- Seals a drone's flight-controller case to its flat steel base, 1.5 mm thick; 8,000 a year.
- Datum: the middle of the case's front edge.
- The case is 87 mm long and 62 mm wide, with walls 2.5 mm thick at the rim. An ear on each side reaches 42 mm from the centreline, between about 24 and 72 mm back.
- Screws pass through the ears 31 and 65 mm back, 36 mm to each side.
- Round each screw a metal stop, 5.8 mm across, holds case and base 1.2 mm apart.
- At the front, a rubber bush for the cable stands on the gasket, 3 mm deep in the wall.
- Hosed daily, with some pesticide in the water; 0 to 40 °C. The case is opened for repair.

The stops fix the gap, so thickness alone sets the squeeze. A 1.5 mm sheet pressed to 1.2 mm is squeezed by a fifth. In solid rubber that bows the base. At 60 Shore A it presses with about 1 MPa, or 2.5 N on each millimetre of wall. The front wall, less 18 mm for the cable bush, then pushes with 44 × 2.5 = 110 N, 31 mm ahead of the nearest screws. That would bend the steel by 110 × 31³ / (3 × 193,000 × 17.4) = about 0.3 mm, as much as the whole squeeze, so the front would lose half of its squeeze or more. So the sheet is soft closed-cell EPDM sponge, 2 mm thick: pressed to 1.2 mm it is squeezed by 40%, with about a tenth of the pressure. The front wall then pushes with about 11 N and bends the steel by about 0.03 mm, which is little out of a squeeze of 0.8 mm.

EPDM stands water, sun and ageing well. It swells in oil, so oily spray mixes need a soak test.

The gasket follows the flange's outline, ears included, and has one window of 79 × 54 mm. That leaves a band 4 mm wide, flush with the outside of the case: the 2.5 mm wall stands wholly on it, and so do the 3 mm of the cable bush that fill the wall. If the gasket lies 0.6 mm off, as holes of 7 mm allow, at least 1.9 mm of the wall is still on it. A narrower band would also be floppy to lay in place.

The four holes are 7 mm. Holes of 6 mm would clear the 5.8 mm stops by only 0.1 mm all round, and a steel-rule die can be some 0.4 mm out in rubber; rubber caught on a stop would hold the joint open. 7 mm gives 0.6 mm all round and leaves 2.5 mm of rubber to the ear's edge. All of it is flat, so one steel-rule die cuts it from sheet.

The model, in CadQuery:

```python
"""Case gasket. The datum, the middle of the case's front edge, lies at x = -381, y = 0; +x runs back."""

import cadquery as cq


def both(points):
    """The points and their mirror images in y, in order round the outline."""
    return [*points, *[(x, -y) for x, y in reversed(points) if y]]


GASKET_T = 2  # soft closed-cell EPDM sponge, drawn free; the stops let it be pressed to 1.2
GASKET_STOP = 5.8
GASKET_HOLE = GASKET_STOP + 1.2  # clears the stop by more than the die's error
CASE_OUTLINE = (-381, -294, 31)
CASE_FLANGE = both([(-381, 31), (-357, 31), (-356, 42), (-310, 42), (-309, 31), (-294, 31)])
CONTROL_EARS = both([(-350, 36), (-316, 36)])

x0, x1, y1 = CASE_OUTLINE

# The inner corners, at the feet of the ears, have a smaller radius than the outer ones
sheet = (
    cq.Workplane("XY")
    .polyline(CASE_FLANGE)
    .close()
    .extrude(GASKET_T)
    .edges("|Z")
    .edges(cq.selectors.BoxSelector((-358, -32, -1), (-308, 32, GASKET_T + 1)))
    .fillet(2)
    .edges("|Z and (<X or >X or <Y or >Y)")
    .fillet(5)
)

window = (
    cq.Workplane("XY")
    .center((x0 + x1) / 2, 0)
    .rect(x1 - x0 - 8, 2 * (y1 - 4))
    .extrude(GASKET_T)
    .edges("|Z")
    .fillet(2)
)

result = (
    sheet.cut(window)
    .faces(">Z")
    .workplane(origin=(0, 0, 0))
    .pushPoints(CONTROL_EARS)
    .hole(GASKET_HOLE)
)
```
